From below, something has to hold a 10.1-inch touch screen up against its window in a plastic top cover, and take the push of guests' fingers. The screen weighs 0.42 kg.

Datum: the middle of the screen's back face. Its case is 240 × 144 and 7 thick. A socket of 30 × 12 stands 6 out of the back, centred 30 above the middle, and its cable must be reachable. A foam gasket in front, 1.5 thick, should be squeezed to 1. The cover has four bosses for 3.5 tapping screws at ±100 across and ±80 up and down; they end level with the case's back once the foam is squeezed. A shelf lies about 9 behind the case at the lower edge. One per robot, 3,000 a year.

Because the bosses end level with the case, a flat plate reaches screen and screws alike. No bends are needed: it is a laser-cut frame of 2 mm 5052 aluminium. Tightened home on the bosses, it sets the foam's squeeze by itself.

The outline is 216 × 174, just enough to surround the screws. The window of 174 × 110 leaves the socket and its plug free, and the frame still laps 17 over the case along the top and bottom, where finger pressure arrives. The screws stand outside the case's height, so nothing has to pass through the screen.

Depth is short here. Plate and screw heads take about 5 of the 9 mm above the shelf.

The part in build123d (millimetres):

```python
"""Screen bracket."""

from build123d import *

SHEET = 2
CLEAR = {3: 3.4, 3.5: 3.9, 4: 4.5, 5: 5.5, 6: 6.6, 8: 9}  # ISO 273 medium
SCREEN = (224, 126)
SCREEN_SCREW = (100, 80)
SIDES = (-1, 1)


def four(x, y):
    return [(a * x, b * y) for a in SIDES for b in SIDES]


with BuildPart() as bracket:
    with BuildSketch():
        RectangleRounded(2 * SCREEN_SCREW[0] + 16, 2 * SCREEN_SCREW[1] + 14, 6)
        RectangleRounded(SCREEN[0] - 50, SCREEN[1] - 16, 10, mode=Mode.SUBTRACT)
    extrude(amount=SHEET)
    with Locations(four(*SCREEN_SCREW)):
        Hole(CLEAR[3.5] / 2)

result = bracket.part
```
